All cables enter a 75 kW motor drive from below, through glands in this removable plate.

Datum: cabinet's middle (x) and wall face (d).

- Glands: two M63, one M40, two M20. Their lock nuts, inside, measure 70, 46 and 24 mm across flats.
- Floor opening: x = ±130, d 192 to 274. Four round ears, 20 mm across, reach into it about the inner screws.
- M5 threads in the floor at x = ±45 and ±142, d 194 and 272.
- Foam, squeezed to 2 mm, seals plate to floor against hose jets (IP55).
- The M20 glands take control cables, which rise in front of a shield whose face is at d 246.
- Cable screens and armour are earthed through the glands. Foam and paint insulate the floor, so an earth lug for M8 is needed inside, at x 55, d 214.
- An air grille ends at d 155.
- 2,000 a year.

Five glands and their lock nuts have to fit within one opening, between its ears. The M63 holes stand 83 mm apart at x -86 and -3: their nuts are 81 mm over the corners, so both can be turned. The M40 hole is at x 98, d 218; its nut must not end with a corner toward the wall, where it would overlap the opening's edge by 0.6 mm. The two M20 holes are at d 258, which brings the control cables up 12 mm in front of the shield's face. All gland holes are 0.3 mm over the thread.

The plate is 306 x 102 mm and 3 mm thick, and laps the opening by 10 mm in front and behind. Eight 5.5 mm holes match the floor's threads. The four inner screws cut the long edges' free span from 284 to 97 mm at most, so the foam is pressed along the whole edge.

Galvanised sheet is left unpainted, so that glands touch bare zinc and earth the screens. An 8 mm hole takes a clinch stud for the earth lug. The plate is laser cut, and its edges are brushed.

The part in FreeCAD (millimetres):

```python
"""Gland plate. The origin lies in its underside, at x 0 and d 233; Y points up, and Z away from the wall."""

import FreeCAD as App
import Part
from FreeCAD import Vector


def grid(xs, zs):
    return [(x, z) for z in zs for x in xs]


def pair(offset, middle=0):
    return (middle - offset, middle + offset)


CLEAR = {3: 3.4, 4: 4.5, 5: 5.5, 6: 6.6, 8: 9, 10: 10.5}
PLATE = 3
GLAND_D = 233
GLAND_PLATE = (306, 102)
GLAND_EARS = grid(pair(45), pair(39, GLAND_D))  # (x, d)
GLAND_SCREWS = grid(pair(142), pair(39, GLAND_D)) + GLAND_EARS
GLANDS = {63: [(-86, GLAND_D), (-3, GLAND_D)], 40: [(98, 218)], 20: grid(pair(15, 98), [258])}  # the control cables enter in front of the shield
GLAND_BOND = (55, 214)  # (x, d) of the gland plate's earth stud M8


def holes(points, diameter):
    """Cylinders through the plate at points (x, d)."""
    return [Part.makeCylinder(diameter / 2, PLATE, Vector(x, 0, d - GLAND_D), Vector(0, 1, 0)) for x, d in points]


plate = Part.makeBox(GLAND_PLATE[0], PLATE, GLAND_PLATE[1], Vector(-GLAND_PLATE[0] / 2, 0, -GLAND_PLATE[1] / 2))
plate = plate.makeFillet(4, [e for e in plate.Edges if abs(e.Length - PLATE) < 1e-6])

# Gland holes M63, M40 and M20
cutters = []
for size, points in GLANDS.items():
    cutters += holes(points, size + 0.3)
cutters += holes(GLAND_SCREWS, CLEAR[5])
cutters += holes([GLAND_BOND], 8)

result = plate.cut(cutters)
Part.show(result)
```
